Measured from the face of the copper bar on which this contact stands, in mm:

- **Function:** carry 10 A from a mating 4 mm pin to the bar, in a solar connector.
- **Bar:** 1.9 thick, with a 3.0 hole. Another contact may use the same hole from the far side.
- **Housing:** slides over the contact. A 9.0 bore ends in a seat at 22.45; a 5.35 bore follows, chamfered 0.3 at the seat and closed at 47.55 by a lip with a 4.3 hole.
- **Plastic:** later moulded round the rear under pressure; none may pass the seat.
- **Pin:** its tip reaches back to 39.25.
- **Spring band:** sits inside, round the pin. It is 9.8 long and bears on a 4.52 bore; it can be squeezed to pass 4.1. It must stay in when the pin leaves.
- **Dipping:** once joined to the bar, the contact goes through a liquid bath and must drain.
- **Demand:** 150,000 a year.

The band supplies the spring, so the contact can be plain copper ETP, chosen for conduction. It is cold headed with its collar, cross-drilled while still solid, then bored and recessed on a lathe.

A 2.95 pip, 0.7 long, centres the foot for laser welding and stays in its own half of the hole. The collar is 8.85 across and 2 long. It seats at 22.45, and its 0.075 gap lets the plastic freeze before it gets past.

The 5.3 shank slides in the housing with 0.05 of play and ends at 47.05, 0.5 short of the lip. Its bore is 4.1 for the pin. Behind a 0.6 lip lies a recess 4.52 across and 10 long, which traps the band both ways. The wall there is 0.39, or 6.0 mm²: 1.7 A/mm² at 10 A. A 1.5 cross hole near the bottom of the bore lets the tinning bath drain.

The part in OpenSCAD (millimetres):

```openscad
// Socket contact.

$fn = 96;
eps = 0.01;

EDGE = 0.3;
CORE_D = 9;
CORE_END = 7;  // ends in the seat for a contact's stop collar
BLOCK_L = 12.3;
NOSE_L = 22.5;
SETBACK = 3.2;
BARREL_END = 16.4;
BUS_T = 1.9;
BUS_HOLE = 3;
SHANK_D = 5.3;
PIP_D = BUS_HOLE - 0.05;  // centres a contact, which the welding jig holds square
PIP_L = 0.7;
STOP_D = CORE_D - 0.15;  // collar that seats a contact in its housing and dams the melt
STOP_L = 2;
HOUSING_AT = BARREL_END - BUS_T / 2;  // from a contact's foot
SOCKET_L = HOUSING_AT + BLOCK_L + NOSE_L - SETBACK;
SOCKET_BORE = 4.1;
SOCKET_DEPTH = 13;
SOCKET_LEAD = 0.2;
DRAIN_D = 1.5;  // lets the tin bath through the bore
DRAIN_AT = 12;
DRILL_POINT = 140;
RECESS_D = 4.52;
RECESS_AT = 0.6;
RECESS_L = 10;

// How far a face at this angle moves aside over a length.
function lean(length, angle) = length * tan(angle);

// A solid of revolution about X through [x, diameter] points, closed along the axis.
module turned(points) {
    ends = [for (p = [points[len(points) - 1], points[0]]) if (p[1] > 0) [0, p[0]]];
    rotate([0, 90, 0])
        rotate_extrude()
            polygon(concat([for (p = points) [p[1] / 2, p[0]]], ends));
}

// The contact's outline from the rear: pip, foot, shank and stop collar.
function shank() =
    let (seat = HOUSING_AT + CORE_END, back = seat - STOP_L)
    [
        [-PIP_L, PIP_D], [0, PIP_D], [0, SHANK_D],
        [back - EDGE, SHANK_D], [back, SHANK_D + 2 * EDGE], [back, STOP_D],
        [seat, STOP_D], [seat, SHANK_D + 2 * EDGE], [seat + EDGE, SHANK_D]
    ];

floor_x = SOCKET_L - SOCKET_DEPTH;
lip = SOCKET_L - RECESS_AT;

difference() {
    turned(concat(shank(), [[SOCKET_L, SHANK_D]]));

    // Drilled bore with its lead-in, and the recess that traps the louvre band
    turned([
        [floor_x - lean(SOCKET_BORE / 2, 90 - DRILL_POINT / 2), 0],
        [floor_x, SOCKET_BORE],
        [SOCKET_L - SOCKET_LEAD, SOCKET_BORE],
        [SOCKET_L, SOCKET_BORE + 2 * SOCKET_LEAD],
        [SOCKET_L + eps, SOCKET_BORE + 2 * SOCKET_LEAD]
    ]);
    turned([[lip - RECESS_L, RECESS_D], [lip, RECESS_D]]);

    translate([SOCKET_L - DRAIN_AT, 0, 0])
        cylinder(d = DRAIN_D, h = SHANK_D + 2 * eps, center = true);
}
```
